Cut grass enters a mower's blower through its front wall, which has to come off when the blower clogs. Design that wall.

Datum: the wheel's axis; y to the left seen from behind, z up.

- It closes a housing of 3 mm sheet: a ring of 144 mm outside radius, and a chute with outer faces at y = −144 and −36 that rises to z = 392.
- Five M6 bolts pass outside the housing to the rear wall, at (−70, −132), (70, −132), (150, 0), (−24, 200) and (−24, 340).
- An inlet ring of 200 mm outside diameter, with 2 mm walls, is welded on concentric with the axis.
- The wheel's paddles run 7 mm behind this wall, at full depth only beyond 100 mm radius.
- A floor plate lies at z = −157.
- The grass comes through this wall in a steel duct, 120 mm wide and 80 mm high. As the deck moves, the duct's corners pass up to 79 mm from the axis. Its rear end rests with about 20 N on a cover on the inlet ring, 27 mm ahead of this wall.
- A 20 mm drive shaft turns beside the housing, parallel to the axis, at (−168, −50).
- Wet grass and grit; 1,000 a year.

This wall guides grass, closes the housing and carries the duct's rear end. The duct's 20 N, 27 mm ahead, make only 0.54 N m, so a flat 3 mm plate of S235 is enough, laser cut in one pass with all its holes.

The eye is 180 mm across, which clears the duct's corners by 11 mm. Its edge lies inside the 100 mm radius where the paddles reach full depth, so grass enters ahead of them. It also leaves an 8 mm lip inside the inlet ring, and the ring's weld sits on solid plate outside.

The outline follows the housing with a margin for the bolts: 160 mm radius, cut flat at 157 mm on both sides and at 148 mm below, 9 mm above the floor plate. Its round edge passes the drive shaft by 5 mm. Beside the chute it reaches y = −10, which leaves 14 mm from the two bolts there to the edge. The holes are 6.6 mm, so the bolts slide through easily.

The brief's five bolts alone would not close the chute reliably. Nothing would hold the plate along the outer face at y = −144, for the full 392 mm, and the two upper bolts pull 12 mm beyond the other face, which would lever it open there. So the plate takes two more M6 bolts, at (−156, 200) and (−156, 340), which pull 12 mm outside the outer face. They sit in a strip that widens the plate to y = −170 from z = 186 to the top, again 14 mm from bolt to edge. The rear wall's designer is asked for the same strip and the same two 6.6 mm holes, and the blower needs two more bolts and nuts like the other five.

The model, in CadQuery:

```python
"""Blower face."""

import cadquery as cq

SHEET = 3
BLOWER_Z = 240
SCROLL_R = 141
CHUTE_TOP = 632
BLOWER_TIES = [(-70, -132), (70, -132), (150, 0), (-24, 200), (-24, 340), (-156, 200), (-156, 340)]


def blower_plate(t):
    r, top = SCROLL_R + 16, CHUTE_TOP - BLOWER_Z
    chute = (
        cq.Workplane("YZ")
        .polyline([(-r + 8, 0), (-10, 0), (-10, top), (-r + 8, top)])
        .close()
        .extrude(t)
    )
    trim = cq.Workplane("XY", origin=(-1, -r, -r + 9)).box(10, 2 * r, top + r - 9, centered=False)
    ties = cq.Workplane("YZ").pushPoints(BLOWER_TIES).circle(6.6 / 2).extrude(t)
    # Widens the plate for the two bolts along the chute's outer face
    strip = cq.Workplane("XY", origin=(0, -170, 186)).box(t, 30, top - 186, centered=False)
    return cq.Workplane("YZ").circle(r + 3).extrude(t).union(chute).intersect(trim).union(strip).cut(ties)


result = blower_plate(SHEET).cut(cq.Workplane("YZ").circle(180 / 2).extrude(SHEET))
```
